The power switch of a small toy is worked from underneath, by a slider inside the floor. Its square tab, 4 × 4 mm, comes down through a slot and ends 1.8 mm below the belly when the slider is in the middle of its play, which is 0.4 mm up and down in all. Your part goes on that tab and gives the thumb something to push.

Datum is the belly's flat underside, at the tab's centre. The slot is 4.4 mm wide, and the tab travels 2.2 mm along it. The ground is 5 mm below the belly, and things 2.5 mm high must pass, so stay within 2.5 mm of the belly. A user will press upward as well as sideways. That push must not reach the slider, because it would lift off the switch's lever. Expect about 10 N. Dry indoor use, 20 a year.

The knob has to be thin, yet wide enough to stop an upward push. It is a plate 10 mm across the slot, 8 mm along it and 1.6 mm thick. Pressed upward, it meets the belly on 2.8 mm at each side of the slot, and the slider rises no further. With the slider in the middle of its play it hangs 0.2 mm clear, so it slides freely. Its lower face is flush with the end of the tab, 1.8 mm below the belly.

A 4.2 mm square hole fits over the tab with 0.1 mm on each side for glue. The hole goes right through, so the knob can be pushed on from below after the slider is in place.

Corners are rounded to 2 mm and the lower outer edge is chamfered by 0.4 mm, for the thumb and for rugs. It is a flat, solid PLA print.

CAD program (CadQuery, mm):

```python
"""Slider knob. Glued on the slider's tab under the belly, which takes the thumb's push, so that the slider stays on the switch's lever.
The origin is at the tab's centre on the knob's lower face, 1.8 mm below the belly; x runs across the slot, y along it, z up."""

import cadquery as cq

LEAD_IN = 0.4
PUSH_FIT = 0.2
THUMB = 4
KNOB_W = 10
KNOB_L = 8
KNOB_T = 1.6

knob = (
    cq.Workplane("XY")
    .rect(KNOB_W, KNOB_L)
    .extrude(KNOB_T)
    .edges("|Z")
    .fillet(2)
    .faces("<Z")
    .chamfer(LEAD_IN)
    .cut(cq.Workplane("XY").rect(THUMB + PUSH_FIT, THUMB + PUSH_FIT).extrude(KNOB_T))
)

result = knob
```
